When the connector plate of a robot's base is drawn off for service, a pull on the cable harness must not reach the socket contacts; this bracket holds the harness clamp on the plate, 300 a year. Measured from the midpoint between two M4 threads, 16 mm apart in the plate's inner face, the clamp's middle stands 97 mm inward and the harness axis 15 mm toward the plate's middle, running square to the plate. The clamp has one M5 insert and holds the harness axis 26 mm off its seat. Everything must pass an opening whose edge is 19 mm from the screw line on the far side and 22 mm beyond the midpoint along it. A round socket body, 52 mm across, stands 14 mm out of the plate's inner face; its middle is 35 mm from the screw line toward the plate's middle, and 14 mm to one side of the midpoint. Allow for a 100 N pull in a dry, closed box.

The clamp's seat has to stand square to the plate and 11 mm outside the screw line, so a plain angle does the job: one laser-cut blank, one bend, zinc plated. It is drawn in S235 but must be S355MC, because of the load on its foot.

The pull acts 27.5 mm from the middle of the leg and bends it by 2.75 N m. At the 5.3 mm clamp hole the 30 mm wide leg has 24.7 mm left. In 3.04 mm sheet that gives 72 MPa. In 1.9 mm sheet it would be about 185 MPa, most of the yield strength. Once the plate is out it can be tilted, and the pull can then come square to the leg. With a lever of 95.5 mm it bends the leg's root by 9.55 N m, which gives about 207 MPa over the full 30 mm. That is under the 235 MPa yield strength of S235, with little to spare; 1.9 mm sheet would fold. The foot is weaker: when the pull is toward the plate's middle, the same 9.55 N m bends it across its two screw holes, where 21 mm is left, and gives about 295 MPa. In S235 the foot would stay bent, so the blank must be cut from S355MC, which yields at 355 MPa and takes the same bend.

The foot is 21 mm long and ends 14 mm outside the screw line, inside the opening's 19 mm. The clamp's M5 screw has its head on that side, so it must be a button head: at 2.75 mm high it leaves about 2 mm, where a cap screw's 5 mm would leave nothing. The foot's other end is 7 mm from the screw line and clears the socket body by 2 mm. Its two 4.5 mm holes sit over the threads. The leg is 107 mm high, which leaves 10 mm above the clamp hole's centre, and its top corners are rounded by 6 mm so that they don't cut the leads. The bend has an inside radius of one sheet thickness.

The model, in FreeCAD:

```python
"""Relief bracket. Carries the base's harness clamp on the connector plate, so that no pull reaches the contacts when the plate is drawn off."""

import math
import FreeCAD as App
import Part
from FreeCAD import Vector

X = Vector(1, 0, 0)

THICK_SHEET = 3.04
CLEAR = {3: 3.4, 4: 4.5, 5: 5.5, 6: 6.6, 8: 9, 10: 11, 16: 18}
HARNESS_CLAMP_SCREW = 5

t = THICK_SHEET
toe, heel, height = -7, 14, 107
y0, y1 = -15, 15
screw, screws = 4, [(0, -8), (0, 8)]
hole, hole_at = HARNESS_CLAMP_SCREW, (0, 97)


def point(x, z):
    return Vector(x, y0, z)


def bend(radius):
    """The start, middle and end of an arc about the bend's centre, from the foot to the upright."""
    x, z = heel - 2 * t, 2 * t
    d = radius * math.sqrt(0.5)
    return point(x, z - radius), point(x + d, z - d), point(x + radius, z)


outer = bend(2 * t)
inner = bend(t)
profile = Part.Wire([
    Part.LineSegment(point(toe, 0), outer[0]).toShape(),
    Part.Arc(*outer).toShape(),
    Part.LineSegment(outer[2], point(heel, height)).toShape(),
    Part.LineSegment(point(heel, height), point(heel - t, height)).toShape(),
    Part.LineSegment(point(heel - t, height), inner[2]).toShape(),
    Part.Arc(inner[2], inner[1], inner[0]).toShape(),
    Part.LineSegment(inner[0], point(toe, t)).toShape(),
    Part.LineSegment(point(toe, t), point(toe, 0)).toShape(),
])
bracket = Part.Face(profile).extrude(Vector(0, y1 - y0, 0))

top_corners = [e for e in bracket.Edges
               if e.BoundBox.ZMin > height - 0.01 and e.BoundBox.YLength < 0.01]
bracket = bracket.makeFillet(6, top_corners)

holes = [Part.makeCylinder(CLEAR[screw] / 2, t + 2, Vector(x, y, -1)) for x, y in screws]
holes.append(Part.makeCylinder((hole + 0.3) / 2, t + 2, Vector(heel - t - 1, *hole_at), X))
for h in holes:
    bracket = bracket.cut(h)

result = bracket
Part.show(result)
```
